Main body of a turbomolecular pump, 300 a year. Heights are from its underside, angles from the outlet, in mm.
- 175: casing flange Ø240, spigot Ø195x5, O-ring 195x3, eight M8 on Ø220 from 22.5°.
- 161: drag sleeve, collar Ø189.6, six M3 on Ø178 from 15°. Its Ø170 body hangs 100; gas leaves at its foot.
- 57: spindle, register Ø92x6, foot Ø126, six M6 on Ø110 from 30°. It reaches down into the oil cup.
- 0: oil cup, spigot Ø130x5, O-ring 130x3, six M5 on Ø148 from 30°; four M10 legs on Ø200 from 45°.
- Outlet, 110 out, 85 up: bore 38, spigot Ø44x5, O-ring 44x3, four M5 on Ø66 from 45°.
- Opposite, 113 out, 30 up: 56 square socket plate, four M4 on Ø63.6 from 45°, 14 leads.
- G1/4 ports: water (3 bar, 300 W), oil filler.
- Inside: vacuum and oil mist.

Heat and alignment decide this piece. I take 6061 aluminium, which conducts well, and turn both registers and their seats so that spindle and sleeve share one axis. Milling and gun drilling follow.

The room round the sleeve is Ø171. From 58 to 105 mm up it widens to Ø190, in front of the outlet's bore, so gas from the whole circumference can reach it.

Three straight 8 mm drillings, 23 mm up, meet in a U round the Ø96 well and leave 5 mm of wall. Their third mouth takes a plug. No seal stands between water and vacuum.

A 22 mm duct leads the wires from the socket face to the well. A 5 mm hole drops from the exhaust room into that duct, so the sump is pumped out and stray oil runs back.

The O-ring rooms are 2.25 mm deep for 3 mm cord, a squeeze of 25% with the faces metal to metal. Eleven grooves, 5 mm deep, lighten the rim; their roots stay outside the side seals.

CAD program (build123d, mm):

```python
"""Base."""

from collections import namedtuple
from math import hypot
from build123d import *

Bolts = namedtuple("Bolts", "size length count radius start vented", defaults=[False])
Bearing = namedtuple("Bearing", "bore inner outer outside width ball")  # radii of both rings, width and ball diameter
Seal = namedtuple("Seal", "radius cord")  # an FKM O-ring: inside radius and cord
PITCH = {3: 0.5, 4: 0.7, 5: 0.8, 6: 1, 8: 1.25, 10: 1.5}
SQUEEZED, GLAND = 0.75, 1.4  # depth and width of a seal's room, in cords
EDGE = 0.5
LEGS = Bolts(10, 16, 4, 100, 45)
BASE_R, BASE_H, FIN_ROOT = 120, 175, 115
GROOVES = [(30, 10), *[(45 + 10 * k, 5) for k in range(7)], *[(115 + 15 * k, 10) for k in range(3)]]
ROOM_R, ROOM_FLOOR, GALLERY_R, GALLERY_FLOOR, GALLERY_TOP, DRAG_SEAT = 85.5, 57, 95, 58, 105, 161  # exhaust room
SPIGOT, WELL_R, WELL_H = 5, 48, 47
PORT_X, PORT_H, PORT_R, PAD_R = 110, 85, 19, 40
FLAT_X, FLAT_H, SOCKET_H, DUCT_R = 113, 60, 30, 11
WATER_X, WATER_Y, WATER_H, WATER_R, WATER_PAD_R = 96, 57, 23, 4, 12.5
PIPE_D = 13.157
PIPE_CORE = 11.8
PIPE_TAPPED = 11
PIPE_DRILLED = 15
CUP_R = 65
FILL_X, FILL_H, FILL_R, FILL_L, DRAIN_X, DRAIN_D = 20, 37, 4, 70, -69, 5
BARREL_R = 97.5
STUB_R = 22
SPACER_IN = 91
SPACER_R = 94.8
UPPER, LOWER = Bearing(12.5, 16, 20, 23.5, 12, 6.35), Bearing(8.5, 11.4, 14.6, 17.5, 10, 4.76)  # 6005 and 6003
DAMPER_CORD = 1.5
HOUSING_R = 46
CASING_BOLTS = Bolts(8, 30, 8, 110, 22.5)
PLATE_BOLTS = Bolts(4, 12, 4, hypot(22.5, 22.5), 45)
STUB_BOLTS, CUP_BOLTS, DRAG_BOLTS = Bolts(5, 16, 4, 33, 45), Bolts(5, 16, 6, 74, 30), Bolts(3, 20, 6, 89, 15, True)
HOUSING_BOLTS = Bolts(6, 20, 6, 55, 30)
TAPPED = {3: 7, 4: 10, 5: 10, 6: 12, 8: 16, 10: 19}  # depth of a blind thread
SEALS = {"Inlet seal": Seal(81.25, 5.3), "Casing seal": Seal(BARREL_R, 3), "Stack ring": Seal(SPACER_IN + 1, 2.5),
         "Cup seal": Seal(CUP_R, 3), "Stub seal": Seal(STUB_R, 3), "Foreline seal": Seal(21, 5),
         "Plate seal": Seal(12.5, 2.5), "Socket seal": Seal(9, 2),
         "Upper damper": Seal(UPPER.outside, DAMPER_CORD), "Lower damper": Seal(LOWER.outside, DAMPER_CORD)}
PORT_FACE = Plane((PORT_X, 0, PORT_H), (0, 1, 0), (1, 0, 0))
SOCKET_FACE = Plane((-FLAT_X, 0, SOCKET_H), (0, -1, 0), (-1, 0, 0))
WATER_FACES = [Plane((-WATER_X, side * WATER_Y, WATER_H), (0, -1, 0), (-1, 0, 0)) for side in (1, -1)]
PLUG_FACE = Plane((WATER_Y, WATER_X, WATER_H), (-1, 0, 0), (0, 1, 0))
FILL_FACE = Plane((FILL_X, PORT_X, FILL_H), (-1, 0, 0), (0, 1, 0))
WATER_L = WATER_X + WATER_Y + WATER_R


def turned(*corners, arc=360):
    """Revolves a section about z. A corner is (r, z), or (r, z, chamfer or fillet, size)."""
    with BuildSketch(Plane.XZ) as section:
        Polygon(*[corner[:2] for corner in corners], align=None)
        for r, z, ease, size in (corner for corner in corners if len(corner) == 4):
            ease(section.vertices().sort_by_distance((r, z, 0))[0], size)
    revolve(section.sketch, Axis.Z, arc)


def circle_of(bolts):
    return PolarLocations(bolts.radius, bolts.count, bolts.start).local_locations


def sink(face, radius, depth, places=(Location(),)):
    """Round holes into a face."""
    with BuildSketch(face) as holes, Locations(*places):
        Circle(radius)
    extrude(holes.sketch, -depth, mode=Mode.SUBTRACT)


def tap(face, bolts, depth=None):
    """Blind threads, drilled three pitches deeper."""
    depth, pitch = depth or TAPPED[bolts.size], PITCH[bolts.size]
    sink(face, bolts.size / 2, depth, circle_of(bolts))
    sink(face, round(bolts.size - pitch, 1) / 2, depth + 3 * pitch, circle_of(bolts))


def top(z):
    return Plane.XY.offset(z)


def under(z):
    return Plane((0, 0, z), (1, 0, 0), (0, 0, -1))


def gland(name):
    """Outer radius and depth of a seal's room."""
    radius, cord = SEALS[name]
    return radius + GLAND * cord, SQUEEZED * cord


def make_base_blank():
    (seal_r, seal_depth), (cup_r, cup_depth), recess = gland("Casing seal"), gland("Cup seal"), SPIGOT + EDGE
    with BuildPart() as base:
        turned((cup_r, 0), (BASE_R, 0, chamfer, 1), (BASE_R, BASE_H, chamfer, EDGE), (seal_r, BASE_H),
               (seal_r, BASE_H - seal_depth), (BARREL_R, BASE_H - seal_depth), (BARREL_R, BASE_H - recess),
               (SPACER_R, BASE_H - recess), (SPACER_R, DRAG_SEAT), (ROOM_R, DRAG_SEAT, chamfer, EDGE),
               (ROOM_R, GALLERY_TOP), (GALLERY_R, GALLERY_TOP), (GALLERY_R, GALLERY_FLOOR), (ROOM_R, GALLERY_FLOOR),
               (ROOM_R, ROOM_FLOOR), (HOUSING_R, ROOM_FLOOR, chamfer, EDGE), (HOUSING_R, WELL_H),
               (WELL_R, WELL_H), (WELL_R, recess), (CUP_R, recess), (CUP_R, cup_depth), (cup_r, cup_depth))
    return base.part


with BuildPart() as base:
    add(make_base_blank())
    with BuildSketch(Plane.XZ):
        for low, width in GROOVES:
            with Locations((FIN_ROOT, low)):
                Rectangle(BASE_R - FIN_ROOT, width, align=Align.MIN)
    revolve(axis=Axis.Z, mode=Mode.SUBTRACT)
    # socket flat and wire duct
    with Locations((-FLAT_X, 0, 0)):
        Box(BASE_R, BASE_R, FLAT_H, align=(Align.MAX, Align.CENTER, Align.MIN), mode=Mode.SUBTRACT)
    sink(SOCKET_FACE, DUCT_R, FLAT_X)
    # foreline pad, seal room, spigot seat and bore
    sink(PORT_FACE.offset(BASE_R - PORT_X), PAD_R, BASE_R - PORT_X)
    for radius, depth in gland("Stub seal"), (STUB_R, SPIGOT + EDGE), (PORT_R, PORT_X):
        sink(PORT_FACE, radius, depth)
    # three drillings lead the water round the spindle; oil is filled through a fourth
    for face, *drilling in *[(face, WATER_R, WATER_L) for face in (*WATER_FACES, PLUG_FACE)], (FILL_FACE, FILL_R, FILL_L):
        sink(face.offset(BASE_R - WATER_X), WATER_PAD_R, BASE_R - WATER_X)
        for radius, depth in (PIPE_D / 2, PIPE_TAPPED), (PIPE_CORE / 2, PIPE_DRILLED), drilling:
            sink(face, radius, depth)
    # the sump is pumped out through this hole, and stray oil runs back through it
    sink(top(ROOM_FLOOR), DRAIN_D / 2, ROOM_FLOOR - SOCKET_H, [(DRAIN_X, 0)])
    tap(top(BASE_H), CASING_BOLTS)
    tap(top(DRAG_SEAT), DRAG_BOLTS)
    tap(top(ROOM_FLOOR), HOUSING_BOLTS)
    tap(under(0), CUP_BOLTS)
    tap(under(0), LEGS)
    tap(SOCKET_FACE, PLATE_BOLTS)
    tap(PORT_FACE, STUB_BOLTS)

result = base.part
```
